A camera head turns on a worm wheel in a closed case. This part closes the case and holds the shaft's outer bearing. Distances run outward from the wheel's mid-plane.

- The case has a 30 mm bore, and its face is at 23 mm, with four M3 threads on a 36 mm circle.
- The bearing, 10 x 19 x 5, occupies 15 to 20 mm. It has to be true to the case's bore.
- The shaft's end carries a 12 mm washer and a screw, which are fitted from outside afterwards. On another stage the 10 mm shaft runs right through.
- Outside the face there is an opening 43 mm wide and 4.76 mm deep, closed by a beam. Everything, screw heads included, stays within it.
- The bearing takes 120 N across the shaft and 40 N outward along it.
- Two per robot: 20 a year.

The 4.76 mm of depth settles the flange. An M3 button head is 1.65 mm high, so a 3 mm flange brings the total to 4.65 mm. At 42 mm across it enters the 43 mm opening and leaves metal outside the screws.

A 29.97 mm spigot, 8 mm long, centres the part in the case's bore. The bearing seat is bored in its inner end, 5 mm deep and 18.99 mm across for a light press. Turned from 6061 bar, seat and spigot can be finished in one setting, which keeps the shaft true.

Behind the bearing the bore narrows to 16 mm. That lip is 1.5 mm wide all round and carries the outward load, while the 12 mm washer still passes through. The aluminium round the bearing is 5.5 mm thick, ample for 120 N.

The model, in FreeCAD:

```python
"""Worm cover. The wheel's mid-plane is z = 0, and outward is -z."""

import math
import FreeCAD as App
import Part
from FreeCAD import Vector

CLEARANCE = {2: 2.4, 2.5: 2.9, 3: 3.4, 4: 4.5, 5: 5.5, 6: 6.6, 8: 9}
BEARINGS = {"688": (8, 16, 5), "6800": (10, 19, 5), "6004": (20, 42, 12)}
SLIP = 0.03
SEATS = {size: (bore, outside - 0.01, width) for size, (bore, outside, width) in BEARINGS.items()}  # M7 in the housing
CASE_H = 46
WHEEL_ROOM = 30
WORM_HUB = 15
LIP_D = 16
COVER_D, COVER_T, COVER_PCD = 42, 3, 36
UP = Vector(0, 0, 1)


def polar(r, angle, z=0):
    return Vector(r * math.cos(math.radians(angle)), r * math.sin(math.radians(angle)), z)


def circle_of(pcd, count, z=0, start=0):
    return [polar(pcd / 2, start + 360 * k / count, z) for k in range(count)]


def passing(at, along, m, depth):
    """A clearance hole, run out by 1 mm at both ends."""
    return Part.makeCylinder(CLEARANCE[m] / 2, depth + 2, at - along, along)


def chamfered(points):
    """The corners of a turned profile (r, z); a third number breaks that corner."""
    out = []
    for k, p in enumerate(points):
        here = Vector(p[0], 0, p[1])
        if len(p) > 2:
            for q in (points[k - 1], points[(k + 1) % len(points)]):
                out.append(here + (Vector(q[0], 0, q[1]) - here).normalize() * p[2])
        else:
            out.append(here)
    return out


def half_section(points):
    corners = chamfered(points)
    return Part.Face(Part.makePolygon(corners + corners[:1]))


def cover_profile():
    _, seat, width = SEATS["6800"]
    low, spigot = -CASE_H / 2, (WHEEL_ROOM - SLIP) / 2
    return [(LIP_D / 2, low - COVER_T), (COVER_D / 2, low - COVER_T, 0.5), (COVER_D / 2, low), (spigot, low), (spigot, -WORM_HUB, 0.4),
            (seat / 2, -WORM_HUB, 0.3), (seat / 2, -WORM_HUB - width), (LIP_D / 2, -WORM_HUB - width)]


COVER_HOLES = [passing(p, UP, 3, COVER_T) for p in circle_of(COVER_PCD, 4, -CASE_H / 2 - COVER_T, 45)]
profile = cover_profile()

piece = half_section(profile).revolve(Vector(0, 0, 0), UP, 360)

result = piece.cut(COVER_HOLES)
Part.show(result)
```
